The wrist of a palletizing robot hangs by its fork on a 40.00 mm shaft. On one side of the fork, something must fill the space round the shaft. It passes the load from fork to shaft, and passes the clamping force of the end screw on to a bearing.

Distances are from the wrist's middle plane, along the shaft:
- 36: outer face of the bearing's inner ring, which your piece presses on
- 36.5 to 44.5: a lip seal for a 50 mm surface
- 48 to 88: the fork's bore, 50.00 mm
- 92.5: inside of the cover. A clamping disc, 49 across and 7.5 thick, must fit between it and your piece.

The shaft's end will be cut to suit. The radial load is about 3 kN, and an M8 screw clamps with some 15 kN. It must slide in last, by hand, with the seal already in place. Dust is about. 300 a year.

One plain tube does all three jobs: spacer, bush and seal track. It runs from the bearing ring at 36 to 84, so it is 48 long. The clamping disc then ends at 91.5, 1 mm short of the cover.

The bore is 40.04 and the outside 49.96. Each fit has 0.04 of play, so it slides in by hand. Hardening can warp the tube, so the bore is finished after it, and the outside is then ground on a mandrel in that bore. This makes the two true to each other, so the fork stays true to the shaft and the seal's lip sees little runout.

The wall is 5 mm. The screw's 15 kN on its 701 mm² gives 21 MPa, so its length hardly changes under the clamp. The 3 kN load is small over 36 mm of fork bore. I take 42CrMo4 because the seal rubs on it in a dusty place, and it can be hardened. Only quenched and tempered it has about 30 HRC, where a lip in dust needs a track of 55, and turning leaves a fine spiral that can carry grease out under the lip. So the outside is induction hardened to at least 55 HRC, the bore then finished to 40.04, and the outside plunge ground to 49.96 on a mandrel in that bore, to Ra 0.2 to 0.8.

The outer edges have 0.8 chamfers, which carry the tube through the seal without cutting the lip. It is blackened.

The model, in FreeCAD:

```python
"""Wrist sleeve. z = 0 is its end on the bearing ring, 36 from the wrist's middle plane, and z runs toward the cover."""

import FreeCAD as App
import Part
from FreeCAD import Vector


def turned(profile):
    """Revolves corners (radius, z) about z."""
    points = [Vector(r, 0, z) for r, z in profile]
    face = Part.Face(Part.makePolygon(points + points[:1]))
    return face.revolve(Vector(0, 0, 0), Vector(0, 0, 1), 360)


def tube(bore, outside, z0, z1, edge):
    """The profile of a ring, with chamfers outside."""
    rim = [(outside / 2 - edge, z0), (outside / 2, z0 + edge), (outside / 2, z1 - edge), (outside / 2 - edge, z1)]
    return [(bore / 2, z0), *rim, (bore / 2, z1)]


# Two taper roller bearings back to back over a shoulder, with a seal and a cap
HUB_BORE = 40  # bearings 32008
HUB_SHANK = 50
SLIP = 0.04  # comes off a spigot or shank

SLEEVE_L = 48
# The outside is the seal's track: induction hardened to at least 55 HRC, then plunge ground to Ra 0.2 to 0.8 on a mandrel in the finished bore
WRIST_SLEEVE = tube(HUB_BORE + SLIP, HUB_SHANK - SLIP, 0, SLEEVE_L, 0.8)

result = turned(WRIST_SLEEVE)
Part.show(result)
```
